Please design the body of an air cylinder that hangs under a conveyor plate: 50 mm bore, 30 mm stroke, 1.0 MPa. We need 3,000 a year.

Measure from the bore's axis, front toward -y. On top sits a flange with a 50 mm spigot reaching 15 mm into the bore. Its four M5 screws are on a 62 mm circle, the first at 60° from +x, and a 3 mm dowel is at y = -37. The flange delivers air at x = 9.5, y = -31.5, which must reach the chamber under the piston. The piston with its bumper is 25.5 mm high. Below it is a cover for a 52 mm seat, 7 mm thick with a bumper 1.5 mm proud, held by a DIN 472 52 x 2 circlip.

Position switches for standard T-slots (mouth 5.2 mm, 6.6 mm inside) must read a magnet in the piston from either side or the rear. There is 95 mm of room below the flange. The place is oily and full of chips.

Switch slots on three sides and an air passage down the front suit a constant section, so the barrel is sawn from a 6063-T6 extrusion, bored and anodised. The section is 65 mm square, with a 9 mm rib at the front for the 4.5 mm passage and two T-slots in each other face.

The length adds up as 6 mm for the circlip end, 7 + 1.5 for the cover and its bumper, 25.5 for the piston, 30 stroke and 15 spigot: 85 mm.

At its lower end the passage is bored for a 5 mm plug ball. Just above the cover a 3 mm high slot opens it into the bore. Cones of 20° lead the seals in: 2 mm long at the top, and 1.5 mm at the foot and again behind the circlip's groove, so that no seal is squeezed in over a sharp edge.

The wall behind the slots is 3.3 mm at the bore but only about 0.8 mm at the circlip's groove. That place needs a pressure test.

CAD program (build123d, mm):

```python
"""Barrel."""

import math
from build123d import *

BORE = 50  # H8
PRESS_FIT = 0.05
POINT = 140  # angle of a drill's point
LEAD_IN = 20  # angle of the cones that a seal passes
BARREL_W, BARREL_L, BARREL_CORNER = 65, 85, 3.5
RIB_ROOT, RIB_W, RIB_H = 40, 30, 9  # carries the air passage down the front
BAND_W, BAND_DEPTH = 34, 0.4  # shallow band round each pair of switch grooves
GROOVE_PITCH, GROOVE_FLARE, GROOVE_FLARE_DEPTH = 9.6, 7, 0.4  # the lips slope down into the mouth
GROOVE_MOUTH, GROOVE_LIP, GROOVE_W, GROOVE_H, GROOVE_R = 5.2, 0.9, 6.6, 3, 1  # standard T-slot for cylinder switches, 6.6 wide under both lips
CHANNEL_D, CHANNEL_PITCH = 8, 50  # hollows in the corners
COVER_SEAT_D, COVER_Z, COVER_T = 52, 6, 7
COVER_CLIP_GROOVE = 55
COVER_CLIP_SLOT = 2.15
COVER_LEAD_IN, BORE_LEAD_IN = 1.5, 2  # cones that open wider than the cover's O-ring and the piston seal, ISO 3601-2
FACE_SEAL_D = 54.4
FACE_SEAL_DEPTH = 1.15
PASSAGE_D, PASSAGE_Y = 4.5, -31.5  # down the rib to the chamber under the piston
PASSAGE_SEAL_D = 8.4
PASSAGE_SEAL_DEPTH = 1.15
FEED_SLOT_D, FEED_SLOT_W, FEED_SLOT_R = 25, 3, 20.5  # opens the passage into the bore
BALL_D = 5
BALL_SEAT = 7
DOWEL_D = 3
DOWEL_Y = -37
DOWEL_DEPTH = 6
DOWEL_FIT = 0.02
TIE_PCD = 62
TIE_ANGLE = 60
TIE_THREAD = 12
TIE_DRILL = 15
PORT_X = 9.5
MID_HIGH = (Align.CENTER, Align.CENTER, Align.MAX)
CORE = {3: 2.5, 4: 3.3, 5: 4.2, 6: 5}  # tap drills


def polar(radius, angle):
    return radius * math.cos(math.radians(angle)), radius * math.sin(math.radians(angle))


def tan(angle):
    return math.tan(math.radians(angle))


TIES = [polar(TIE_PCD / 2, TIE_ANGLE + 90 * k) for k in range(4)]
PASSAGE_AT = (PORT_X, PASSAGE_Y)
FEED_ANGLE = math.degrees(math.atan2(PASSAGE_Y, PORT_X))


def drilled(d, depth):
    """A blind hole down from each current location, with the drill's point."""
    Cylinder(d / 2, depth, align=MID_HIGH, mode=Mode.SUBTRACT)
    with Locations((0, 0, -depth)):
        Cone(0, d / 2, d / 2 / tan(POINT / 2), align=MID_HIGH, mode=Mode.SUBTRACT)


def sunk(d, depth):
    """A flat-bottomed hole, or the threaded length of a tapped one."""
    Cylinder(d / 2, depth, align=MID_HIGH, mode=Mode.SUBTRACT)


def half_section(points):
    """The outline of a round piece as (diameter, z), ready to revolve."""
    with BuildSketch(Plane.XZ) as section:
        with BuildLine():
            Polyline([(d / 2, z) for d, z in points], close=True)
        make_face()
    return section.sketch


def switch_groove():
    """A T-slot that opens toward +x, with its mouth's middle at the origin."""
    floor = -GROOVE_LIP - GROOVE_H
    side = [(1, GROOVE_FLARE / 2), (0, GROOVE_FLARE / 2), (-GROOVE_FLARE_DEPTH, GROOVE_MOUTH / 2), (-GROOVE_LIP, GROOVE_MOUTH / 2), (-GROOVE_LIP, GROOVE_W / 2), (floor, GROOVE_W / 2)]
    with BuildSketch() as groove:
        Polygon(*side, *[(x, -y) for x, y in side[::-1]], align=None)
        corners = groove.vertices().group_by(Axis.X)
        fillet(corners[1] + corners[2], GROOVE_R / 4)
        fillet(groove.vertices().group_by(Axis.X)[0], GROOVE_R)
    return groove.sketch


def barrel_section():
    """The extrusion, without its holes."""
    face, groove = BARREL_W / 2, switch_groove()
    with BuildSketch() as section:
        Rectangle(BARREL_W, BARREL_W)
        chamfer(section.vertices(), BARREL_CORNER)
        Polygon((-RIB_W / 2, -face - RIB_H), (RIB_W / 2, -face - RIB_H), (RIB_ROOT / 2, -face), (-RIB_ROOT / 2, -face), align=None)
        fillet(section.vertices(), 1.5)
        with PolarLocations(0, 3, 0, 270):  # the rear face as the sides
            Polygon((face, -BAND_W / 2 - 1), (face, BAND_W / 2 + 1), (face - BAND_DEPTH, BAND_W / 2), (face - BAND_DEPTH, -BAND_W / 2), align=None, mode=Mode.SUBTRACT)
            with Locations(*[(face - BAND_DEPTH, side * GROOVE_PITCH / 2) for side in (-1, 1)]):
                add(groove, mode=Mode.SUBTRACT)
    return section.sketch


def barrel_bore():
    """From the bottom: lead-in, circlip groove, lead-in, cover seat, bore, lead-in, O-ring seat."""
    groove, shoulder, seal = COVER_Z - COVER_CLIP_SLOT, COVER_Z + COVER_T, BARREL_L - FACE_SEAL_DEPTH
    cover_mouth, bore_mouth = COVER_SEAT_D + 2 * COVER_LEAD_IN * tan(LEAD_IN), BORE + 2 * BORE_LEAD_IN * tan(LEAD_IN)
    return [(cover_mouth, 0), (COVER_SEAT_D, COVER_LEAD_IN), (COVER_SEAT_D, groove), (COVER_CLIP_GROOVE, groove), (COVER_CLIP_GROOVE, COVER_Z),
            (cover_mouth, COVER_Z), (COVER_SEAT_D, COVER_Z + COVER_LEAD_IN), (COVER_SEAT_D, shoulder),
            (BORE, shoulder), (BORE, seal - BORE_LEAD_IN), (bore_mouth, seal), (FACE_SEAL_D, seal), (FACE_SEAL_D, BARREL_L)]


section, bore = barrel_section(), half_section([(0, 0), *barrel_bore(), (0, BARREL_L)])
with BuildPart() as barrel:
    extrude(section, amount=BARREL_L)
    revolve(bore, Axis.Z, mode=Mode.SUBTRACT)
    with Locations((0, 0, BARREL_L)):
        with GridLocations(CHANNEL_PITCH, CHANNEL_PITCH, 2, 2):
            sunk(CHANNEL_D, BARREL_L)
        with Locations(*TIES):
            drilled(CORE[5], TIE_DRILL)
            sunk(5, TIE_THREAD)
        with Locations(PASSAGE_AT):
            sunk(PASSAGE_D, BARREL_L)
            sunk(PASSAGE_SEAL_D, PASSAGE_SEAL_DEPTH)
        with Locations((0, DOWEL_Y)):
            drilled(DOWEL_D - 0.2, DOWEL_DEPTH + 1)
            sunk(DOWEL_D - DOWEL_FIT, DOWEL_DEPTH)
    with Locations((*PASSAGE_AT, BALL_SEAT)):
        sunk(BALL_D - PRESS_FIT, BALL_SEAT)
    with Locations((*polar(FEED_SLOT_R, FEED_ANGLE), COVER_Z + COVER_T + FEED_SLOT_W)):
        sunk(FEED_SLOT_D, FEED_SLOT_W)

result = barrel.part
```
